This upright carries one end of a ball screw and of two 30 mm guide shafts with M8 end threads. Above its foot, the screw is at 405 mm and the shafts at 330 and 480 mm. A pair of 47 mm bearings, together 28 mm wide, takes 2,150 N of thrust either way under a cap with four M5 screws on a 44 mm square.

On the outer face sit a motor bracket, with M6 threads 22 mm apart in rows of three, 46 mm above and below the screw, and 6 mm dowels midway between those of the upper row, and a brace with M8 threads at 45, 175 and 300 mm, 22 mm forward of the axis. The foot offers M10 screws 36 mm apart and two 6 mm dowels, one 9 mm outward and 26 mm behind the axis, the other as far inward and forward, a sensor block on top needs M5 threads 46 mm apart, and a cable tray in front M5 threads 14 mm apart at 476 mm. Another upright stands 72 mm behind, axis to axis. Make 20 a year.

The neighbour 72 mm behind limits the width. I take 66 mm, which leaves 9.5 mm of wall beside the 47 mm bearing seat and a 6 mm gap to an equal post. The section is 30 x 66 mm and the height 503 mm, 8 mm above the upper shaft's seat.

The bearing seat is bored 26 mm deep from outside, so the pair stands 2 mm proud for its cap to clamp. Inward thrust goes into the 4 mm lip that remains: 2,150 N on π x 47 x 4 mm² is under 4 MPa. Outward thrust pulls the four cap screws with 540 N each.

The shafts sit 6 mm deep in the inner face and are drawn in by M8 screws from outside. Screws for bracket and brace are sunk in the inner face, clear of the carriage. Milled C45 bar suits this; chrome plating keeps off rust, with the fits masked. Dowels fix it on the foot and locate the bracket.

The part in CadQuery (millimetres):

```python
"""Motor post. z = 0 lies 25 mm below its underside, under the foot that it stands on; +x points into the span, and the front is toward -y."""

import math
import cadquery as cq


def pm(size, about=0):
    return about - size, about + size


PITCH = {3: 0.5, 4: 0.7, 5: 0.8, 6: 1, 8: 1.25, 10: 1.5, 12: 1.75, 16: 2, 24: 3}
TAP_DRILL = {3: 2.5, 4: 3.3, 5: 4.2, 6: 5, 8: 6.8, 10: 8.5, 12: 10.2, 16: 14, 24: 21}
CLEAR = {3: 3.4, 4: 4.5, 5: 5.5, 6: 6.6, 8: 9, 10: 11, 16: 17.5}
SINK_D = {3: 6.5, 4: 8, 5: 10, 6: 11, 8: 15, 10: 18, 16: 26}
SINK = {3: 3.5, 4: 4.5, 5: 5.5, 6: 6.5, 8: 9, 10: 11, 16: 17}
DRILL_POINT = 140
LEAD_IN = 0.5
POST_T = 30
POST_W = 66
POST_TOP = 528
SCREW_Z, SHAFT_OFF, SHAFT_D, SHAFT_SEAT = 430, 75, 30, 6
SHAFT_Z = pm(SHAFT_OFF, SCREW_Z)
FOOT_T = 25
POST_FOOT_Y, CAP_SCREW_Y, TRAY_BOLT_X, TRAY_BOLT_Z = pm(18), pm(23), pm(7), 501
POST_DOWELS = [(9, 26), (-9, -26)]
GUSSET_Y = -22
GUSSET_SCREW_Z = (70, 200, 325)
BEARING_D = 47
THRUST_SEAT = 26
BEARING_CAP_HOLES = pm(22)
BRACKET_SCREWS = [(y, z) for y in (-22, 0, 22) for z in pm(46)]
BRACKET_DOWELS = [(y, 46) for y in pm(11)]


def cutter(*profile):
    """A round tool that points down from the origin, from its (radius, depth) profile."""
    points = [(0, 0)] + [(r, -depth) for r, depth in profile]
    tool = cq.Workplane("XZ").polyline(points).close().revolve().val()
    return lambda loc: tool.moved(loc)


def drill_tip(r):
    return r / math.tan(math.radians(DRILL_POINT / 2))


def tapped(m, depth):
    """Blind threads, drilled two pitches deeper."""
    r, drilled = TAP_DRILL[m] / 2, depth + 2 * PITCH[m]
    return cutter((m / 2, 0), (m / 2, depth), (r, depth), (r, drilled), (0, drilled + drill_tip(r)))


def seat(d, depth):
    """Reamed or bored holes with a lead-in."""
    return cutter((d / 2 + LEAD_IN, 0), (d / 2, LEAD_IN), (d / 2, depth), (0, depth))


def dowel_hole(d, depth):
    r, drilled = d / 2 - 0.1, depth + 0.5
    return cutter(
        (d / 2 + LEAD_IN, 0), (d / 2, LEAD_IN), (d / 2, depth),
        (r, depth), (r, drilled), (0, drilled + drill_tip(r)),
    )


# Each face's workplane looks outward; the local axes are those in its name.
inner = cq.Workplane("YZ", origin=(POST_T / 2, 0, 0))
outer = cq.Workplane("ZY", origin=(-POST_T / 2, 0, 0))
underside = cq.Workplane("YX", origin=(0, 0, FOOT_T))
top = cq.Workplane("XY", origin=(0, 0, POST_TOP))
front = cq.Workplane("XZ", origin=(0, -POST_W / 2, 0))

post = (
    cq.Workplane("XY", origin=(0, 0, FOOT_T))
    .box(POST_T, POST_W, POST_TOP - FOOT_T, centered=(True, True, False))
)

# Span side: shaft seats, gusset screws and bracket screws
post = (
    post.copyWorkplane(inner)
    .pushPoints([(0, z) for z in SHAFT_Z])
    .cutEach(seat(SHAFT_D, SHAFT_SEAT), True)
    .pushPoints([(GUSSET_Y, z) for z in GUSSET_SCREW_Z])
    .cboreHole(CLEAR[8], SINK_D[8], SINK[8])
    .pushPoints([(y, SCREW_Z + z) for y, z in BRACKET_SCREWS])
    .cboreHole(CLEAR[6], SINK_D[6], SINK[6])
)

# Underside: foot screws and dowels
post = (
    post.copyWorkplane(underside)
    .pushPoints([(y, 0) for y in POST_FOOT_Y])
    .cutEach(tapped(10, 19), True)
    .pushPoints([(y, -x) for x, y in POST_DOWELS])
    .cutEach(dowel_hole(6, 9), True)
)

# Top: cap screws
post = (
    post.copyWorkplane(top)
    .pushPoints([(0, y) for y in CAP_SCREW_Y])
    .cutEach(tapped(5, 15), True)
)

# Front: tray bolts
post = (
    post.copyWorkplane(front)
    .pushPoints([(x, TRAY_BOLT_Z) for x in TRAY_BOLT_X])
    .cutEach(tapped(5, 10), True)
)

# Outer side: shaft screws, bearing seat with its cap's threads, and bracket dowels
post = (
    post.copyWorkplane(outer)
    .pushPoints([(z, 0) for z in SHAFT_Z])
    .cboreHole(CLEAR[8], SINK_D[8], SINK[8])
    .pushPoints([(SCREW_Z, 0)])
    .cutEach(seat(BEARING_D, THRUST_SEAT), True)
    .pushPoints([(SCREW_Z, 0)])
    .hole(BEARING_D - 7)
    .pushPoints([(SCREW_Z + z, y) for y in BEARING_CAP_HOLES for z in BEARING_CAP_HOLES])
    .cutEach(tapped(5, 10), True)
    .pushPoints([(SCREW_Z + z, y) for y, z in BRACKET_DOWELS])
    .cutEach(dowel_hole(6, 8), True)
)

result = post
```
